- A robot's arm and rear rest come off the deck as one unit. This piece joins them to the deck.
- Datum: the turret axis; x to the rear, y to the side.
- Deck below, flat, with M8 threads 12 mm deep at x −19, 73 and 162, y ±206, and at x 295 and 375, y ±184.
- Arm's pedestal above: 140 mm foot, eight M6 threads on a 109 mm circle, the first at 12.5 degrees. Cables rise in the middle through a 30 mm hole in the deck.
- Rest above: M8 threads at x 474, y ±102 and ±138.
- To stay reachable: a triangular deck hatch with corners at (101, ±147) and (210, 0), rounded by 5 mm; cargo threads at x 235 and 350, y ±149; antennas at (407, 50) and (415, 165).
- Loads: 705 N m from the arm in any direction; 670 N of cargo at x 449.
- Rain must run off. 40 a year.

Everything here is flat, so a plate does the job: 6061-T6, 12 mm thick, cut by laser. It is 588 mm long and about 463 mm wide, since the deck's threads lie far out.

The arm's moment pulls the worst pedestal screw with 4 × 705 / (8 × 0.109) = 3.2 kN, which M6 carries. Pedestal and rest are screwed on from below with countersunk heads, so the underside stays flat on the deck. The ten M8 screws into the deck go in from above, and the whole unit comes off with them, once its cables are unplugged and the rest's strut is unscrewed from its foot on the deck. Their heads are sunk 6 mm, which leaves 6 mm of plate under each.

Four windows keep the hatch, the cargo threads and one antenna free, and save about 2.5 kg. The other antenna has a 24 mm hole, and the arm's cables have one of 40 mm.

Windows on a flat deck would hold water. Grooves 3 mm deep in the underside lead from each of them to the edge. The 24 mm hole has one too, 8 mm wide, straight out to the edge at y 193: without it, rain would stand in the hole up to 12 mm deep, round the antenna's foot.

The part in FreeCAD (millimetres):

```python
"""Adapter. The turret axis stands at x = 105, y = 0, and heights are above the floor: the plate lies on the deck at z = 485."""

import math
import FreeCAD as App
import Part
from FreeCAD import Vector


def polar(radius, angle, x=0, y=0):
    return x + radius * math.cos(math.radians(angle)), y + radius * math.sin(math.radians(angle))


def circle_of(count, diameter, start=0, x=0, y=0):
    return [polar(diameter / 2, start + 360 * k / count, x, y) for k in range(count)]


def grid(xs, ys):
    return [(x, y) for x in xs for y in ys]


def both_sides(half):
    """An outline that is symmetric about its x axis, from its upper half."""
    return [*half, *[(x, -y, *r) for x, y, *r in reversed(half) if y]]


SIDES = (-1, 1)
CLEARANCE = {3: 3.4, 4: 4.5, 5: 5.5, 6: 6.6, 8: 9}
COUNTERBORE = {3: 6.2, 4: 7.8, 5: 9.5, 6: 11, 8: 14}
DECK_TOP = 485
ADAPTER_TOP = 497
ADAPTER = both_sides([(33, 100, 60), (72, 232, 20), (269, 224, 200), (431, 194, 200), (621, 192, 30)])
ADAPTER_SCREWS = [*grid((86, 178, 267), (-206, 206)), *grid((400, 480), (-184, 184))]
WINDOW = [(205, -150), (316, 0), (205, 150)]
DRAINS, DRAIN_DEEP = [(535, 630, -4, 4), (516, 524, 165, 240), *[(x, x + 8, *sorted((s * y, s * 240))) for x, y in ((208, 130), (326, 165)) for s in SIDES]], 3  # under the adapter, from each window and from the far antenna's hole
REST_X = 579
BLOCKS = (-120, 120)
BLOCK_SCREWS = grid([0], (-18, 18))
ANTENNAS = [(512, 50), (520, 165)]
TURRET_X, YAW = 105, -10
PEDESTAL_SCREWS = circle_of(8, 109, 22.5 + YAW, TURRET_X)


def outline(points, z):
    """A closed face at height z through corners (x, y, radius)."""
    ends = []
    for before, here, after in zip([points[-1], *points], points, [*points[1:], points[0]]):
        corner, radius = Vector(here[0], here[1], z), here[2]
        back = (Vector(before[0], before[1], z) - corner).normalize()
        on = (Vector(after[0], after[1], z) - corner).normalize()
        half = back.getAngle(on) / 2
        reach = radius / math.tan(half)
        middle = corner + (back + on).normalize() * (radius * (1 / math.sin(half) - 1))
        ends.append((corner + back * reach, middle, corner + on * reach))
    edges = []
    for (start, middle, end), following in zip(ends, [*ends[1:], ends[0]]):
        edges.append(Part.Arc(start, middle, end).toShape())
        edges.append(Part.LineSegment(end, following[0]).toShape())
    return Part.Face(Part.Wire(edges))


def pad(points, z0, z1):
    return outline(points, z0).extrude(Vector(0, 0, z1 - z0))


def holes(points, d, top, bottom):
    return [Part.makeCylinder(d / 2, top - bottom, Vector(x, y, bottom)) for x, y in points]


def counterbored(points, m, top, bottom, deep):
    return holes(points, COUNTERBORE[m], top, top - deep) + holes(points, CLEARANCE[m], top, bottom)


def countersunk(points, m, top, bottom):
    """For ISO 10642 heads, which sit in the underside."""
    head, shank = 2.24 * m / 2, CLEARANCE[m] / 2
    heads = [Part.makeCone(head, shank, head - shank, Vector(x, y, bottom)) for x, y in points]
    return heads + holes(points, CLEARANCE[m], top, bottom)


def rest_screws():
    return [(REST_X + x, block + y) for block in BLOCKS for x, y in BLOCK_SCREWS]


def make_adapter():
    windows = [[(*corner, 6) for corner in WINDOW], [(372, 0, 6), (452, -162, 6), (540, -132, 14), (540, 132, 14), (452, 162, 6)],
               *[[(246, s * 184, 5), (342, s * 42, 5), (412, s * 166, 5)] for s in SIDES]]
    part = pad(ADAPTER, DECK_TOP, ADAPTER_TOP)
    part = part.cut([pad(w, DECK_TOP, ADAPTER_TOP) for w in windows])
    part = part.cut(holes([(TURRET_X, 0)], 40, ADAPTER_TOP, DECK_TOP))
    part = part.cut(holes(ANTENNAS[1:], 24, ADAPTER_TOP, DECK_TOP))
    part = part.cut([Part.makeBox(x1 - x0, y1 - y0, DRAIN_DEEP, Vector(x0, y0, DECK_TOP)) for x0, x1, y0, y1 in DRAINS])
    part = part.cut(counterbored(ADAPTER_SCREWS, 8, ADAPTER_TOP, DECK_TOP, deep=6))
    part = part.cut(countersunk(PEDESTAL_SCREWS, 6, ADAPTER_TOP, DECK_TOP))
    part = part.cut(countersunk(rest_screws(), 8, ADAPTER_TOP, DECK_TOP))
    return part.removeSplitter()


result = make_adapter()
Part.show(result)
```
